This cross member ties the chassis of an 800 kg glazing robot together just behind its front axle. 120 are needed a year.

Datum: its rear face, the machine's centreline and its underside.
- Two side rails, 50 wide and 100 high, butt on the rear face between 273 and 323 mm from the centreline.
- A 30 mm floor plate meets the rear face between the rails, flush with the underside.
- Two axle bearers, 60 wide and 80 high, butt on the front face, centred 150 mm either side and flush with the underside.
- The front axle lies 359 mm ahead of the datum and pushes up with 23 kN, shared by the bearers. Nothing else holds the bearers up.
- The tyres begin 129 mm ahead of the datum. Stay within 450 mm of the centreline.
- It works outdoors and is welded in place.

The bearers stick out like two brackets, so this member is twisted as well as bent. That calls for a closed section: S355 box tube, 100 × 100 × 6, sawn to length. A tube 90 mm deep would leave the tyres 10 mm more, but 90 × 100 × 6 is not a standard size, and 100 m a year won't pay for a special rolling. The bearers' designer is asked to cut them 10 mm shorter at the rear, so that they butt on the front face 100 mm ahead of the datum.

The axle sits 309 mm ahead of the tube's middle. Each side therefore twists it with 11.5 × 0.309 = 3.6 kN·m, and 3.6 × 10⁶ / (2 × 8,800 × 6) gives 34 MPa of shear, even if the floor plate takes nothing. Bending between bearer and rail, over 148 mm, adds about 27 MPa.

The 100 mm height matches the rails, so top and bottom line up for welding. The 100 mm depth leaves 29 mm to the tyres. The tube is 832 mm long with open ends, and has a 14 mm hole through its top wall 45 mm in from each end. The ends stand 93 mm outside the rails, where hands and shins meet them. The saw leaves their edges sharp, and the drill the holes' mouths, so all these edges are broken by 0.3 mm before the tube is welded in.

The part in CadQuery (millimetres):

```python
"""Socket tube, drawn about its middle: x forward, y to the left, z up. The brief's datum lies at x = -50, y = 0, z = -50."""

import cadquery as cq

RAIL_H = 100
RAIL_WALL = 6
SOCKET_W = 100
SOCKET_Y = 416
EDGE_BREAK = 0.3  # on the ends and the holes' mouths, which hands and shins meet
SIDES = (-1, 1)  # right, left


def box_tube(w, h, wall, length):
    corner = 1.5 * wall
    outer = cq.Workplane("XY").box(w, length, h).edges("|Y").fillet(corner)
    bore = (
        cq.Workplane("XY")
        .box(w - 2 * wall, length, h - 2 * wall)
        .edges("|Y")
        .fillet(corner - wall)
    )
    return outer.cut(bore)


holes = (
    cq.Workplane("XY")
    .pushPoints([(0, side * (SOCKET_Y - 45)) for side in SIDES])
    .circle(14 / 2)
    .extrude(RAIL_H / 2)
)

tube = box_tube(SOCKET_W, RAIL_H, RAIL_WALL, 2 * SOCKET_Y).cut(holes)
tube = tube.faces(">Z").edges("%CIRCLE").chamfer(EDGE_BREAK)
tube = tube.faces("<Y or >Y").edges().chamfer(EDGE_BREAK)

result = tube
```
